This part closes the underside of a small electric coffee pot, insulates its wiring and stands it on the table. Measure from the underside of the pot's floor, on its axis: the floor is flat to radius 45 mm, and two 3 mm pins, 8 mm long, point down at 38 mm to either side, each from a weld foot 4.5 mm across and 0.8 mm high. An M5 bolt ends 31.5 mm down; a nut already on it has its lower face at 14.3 mm, and a second nut with washers, 6.5 mm high in all, must pull this part up with about 120 N without loading the first seal. A terminal plate 37 × 30.2 × 4 mm hangs with its faces 26 and 30 mm behind the axis; its shroud, 31.4 × 24.4 mm and centred 17 mm down, points outward. Live terminals hang 24 mm down at the front. The full pot weighs 12 N, its floor nears 100 °C and drips may get in. 50,000 are needed a year.

The part must insulate, stay stiff beside a hot floor and hold several shapes at once, so I compression-mould it in phenolic with 2.5 mm walls and 1° of draft outside. The rim runs from 87 to 92 mm across, so its inner part bears on the flat of the pot's floor.

A central post stops 0.4 mm short of the first nut. Tightening the second nut springs the rim against the pot until the post lands, which limits the pull. The second nut sits in a recess 10.5 mm above the table, so nut and bolt end stay clear of it.

Two forks with 3.4 mm slots take the pins and stop the base turning. An upright slot, 37.4 × 4.4 mm at the floor, takes the terminal plate, and a notch in the wall lets its shroud out. These all open upward, so one core forms them. Two 3 mm drains let drips out, and six feet 1 mm high keep them clear of the table.

CAD program (CadQuery, mm):

```python
"""Base, as it stands: z = 0 is the table, the underside of the pot's floor is at z = 34, and the back is toward +y."""

from math import cos, radians, sin, tan
import cadquery as cq

DRAFT, CORE_DRAFT = 1, 0.5
PLAY, SLIP = 0.4, 0.2  # room across moulded fits, and across punched ones
BASE_R, BASE_H, BASE_EDGE = 46, 34, 1
BASE_T, RECESS_R, RECESS_MOUTH_R, RECESS_H = 2.5, 9, 13, 10.5
FEET, FOOT_D, FOOT_H, FOOT_CIRCLE_R = 6, 6, 1, 39  # they keep the drains clear of the table
DRAIN_D, DRAIN_CIRCLE_R, DRAIN_ANGLES = 3, 36, (-30, -150)
POST_D, BASE_DRAW = 10, 0.4  # the outer nut springs base and floor together so far, about 120 N on the rim
KEY_X, FORK_W, FORK_DROP = 38, 9, 1.5  # two forks take the pot's key pins, and clear their feet
INLET_W = 27
INLET_H = 20
INLET_Z = 17
SHROUD_T = 2.2
PLATE_W = 37
PLATE_T = 4
PLATE_Y = 26
PIN_D = 3
BOLT_D = 5
BOLT_HOLE_D = 5.5
CAP_H = 8
STUD_L = 8
BRACKET_T = 1
NUTS = {3: (5.5, 2.4), 5: (8, 4.7)}  # ISO 4032: across flats, height
DISC_SPRING = (12, 5.2, 0.6)  # pressed flat from 0.95 by 690 N
BASE_FLOOR_Z = FOOT_H + BASE_T
BRACKET_Z = BASE_H - BRACKET_T
CAP_Z = BRACKET_Z - CAP_H
POST_Z = CAP_Z - DISC_SPRING[-1] - NUTS[BOLT_D][-1] - BASE_DRAW


def polar(r, angle):
    return r * cos(radians(angle)), r * sin(radians(angle))


def turned(path):
    """The solid of revolution of an (r, z) outline; a third number rounds that corner."""
    points = [p[:2] for p in path]
    outline = cq.Sketch().polygon(points + points[:1])
    for r, z, *radius in path:
        if radius:
            corner = cq.selectors.NearestToPointSelector((r, z, 0))
            outline = outline.reset().vertices(corner).fillet(radius[0])
    return cq.Workplane("XZ").placeSketch(outline.reset()).revolve(360, (0, 0), (0, 1))


def flared(width, length, height, draft):
    """A block on the XY plane that widens upwards, with sharp corners."""
    spread = 2 * height * tan(radians(draft))
    return (
        cq.Workplane("XY")
        .rect(width, length)
        .workplane(offset=height)
        .rect(width + spread, length + spread)
        .loft()
    )


def base_outside():
    foot_r = BASE_R - (BASE_H - FOOT_H) * tan(radians(DRAFT))
    foot = cq.Solid.makeCone(FOOT_D / 2, FOOT_D / 2 + FOOT_H, FOOT_H)
    feet = (
        cq.Workplane("XY")
        .polarArray(FOOT_CIRCLE_R, 0, 360, FEET)
        .eachpoint(lambda loc: foot.moved(loc))
    )
    return turned([(0, RECESS_H), (RECESS_R, RECESS_H, 1), (RECESS_MOUTH_R, FOOT_H, 3), (foot_r, FOOT_H, BASE_EDGE),
                   (BASE_R, BASE_H), (0, BASE_H)]).union(feet)


def base_room():
    """The hollow of the base, with the inlet's notch, the terminal plate's slot, the forks and the holes in the floor."""
    bore_r, deep = BASE_R - BASE_T, BASE_H - BASE_FLOOR_Z
    sill = INLET_Z - (INLET_H + PLAY) / 2 - SHROUD_T
    room = turned([(0, POST_Z), (POST_D / 2, POST_Z), (POST_D / 2 + 0.3, RECESS_H + BASE_T, 1),
                   (RECESS_R + 1.5, RECESS_H + BASE_T, 3), (RECESS_MOUTH_R + 1.5, BASE_FLOOR_Z, 1),
                   (bore_r - deep * tan(radians(DRAFT)), BASE_FLOOR_Z, 1), (bore_r, BASE_H), (0, BASE_H)])
    housing = (  # housing of the inlet
        cq.Workplane("XY", origin=(0, PLATE_Y - BASE_T, BASE_FLOOR_Z))
        .rect(PLATE_W + 2 * BASE_T + 1, BASE_R / 2, centered=(True, False))
        .extrude(deep, taper=CORE_DRAFT)
    )
    slot = flared(PLATE_W + PLAY, PLATE_T + PLAY, deep, CORE_DRAFT).translate(
        (0, PLATE_Y + PLATE_T / 2, BASE_FLOOR_Z)
    )
    notch = flared(INLET_W + 2 * SHROUD_T + PLAY, BASE_R, BASE_H - sill, CORE_DRAFT).translate(
        (0, PLATE_Y - 2 * BASE_T + BASE_R / 2, sill)
    )
    room = room.cut(housing).union(slot).union(notch)

    fork_x = KEY_X - PIN_D + BASE_R / 4
    forks = (  # forks
        cq.Workplane("XY", origin=(0, 0, BASE_FLOOR_Z))
        .pushPoints([(fork_x, 0), (-fork_x, 0)])
        .rect(BASE_R / 2, FORK_W)
        .extrude(deep - FORK_DROP, taper=CORE_DRAFT)
    )
    room = room.cut(forks)
    key_slot = flared(3 * PIN_D, PIN_D + PLAY, STUD_L, DRAFT)
    key_slot_x = KEY_X - PIN_D / 2
    for x in (key_slot_x, -key_slot_x):
        room = room.union(key_slot.translate((x, 0, BASE_H - STUD_L - 1)))

    bolt_hole = cq.Solid.makeCone(
        BOLT_HOLE_D / 2, (BOLT_HOLE_D + SLIP) / 2, POST_Z - RECESS_H, cq.Vector(0, 0, RECESS_H)
    )
    drains = (  # drains, well clear of live parts
        cq.Workplane("XY", origin=(0, 0, FOOT_H))
        .pushPoints([polar(DRAIN_CIRCLE_R, angle) for angle in DRAIN_ANGLES])
        .circle(DRAIN_D / 2)
        .extrude(BASE_T)
    )
    return room.union(cq.Workplane(obj=bolt_hole)).union(drains)


result = base_outside().cut(base_room())
```
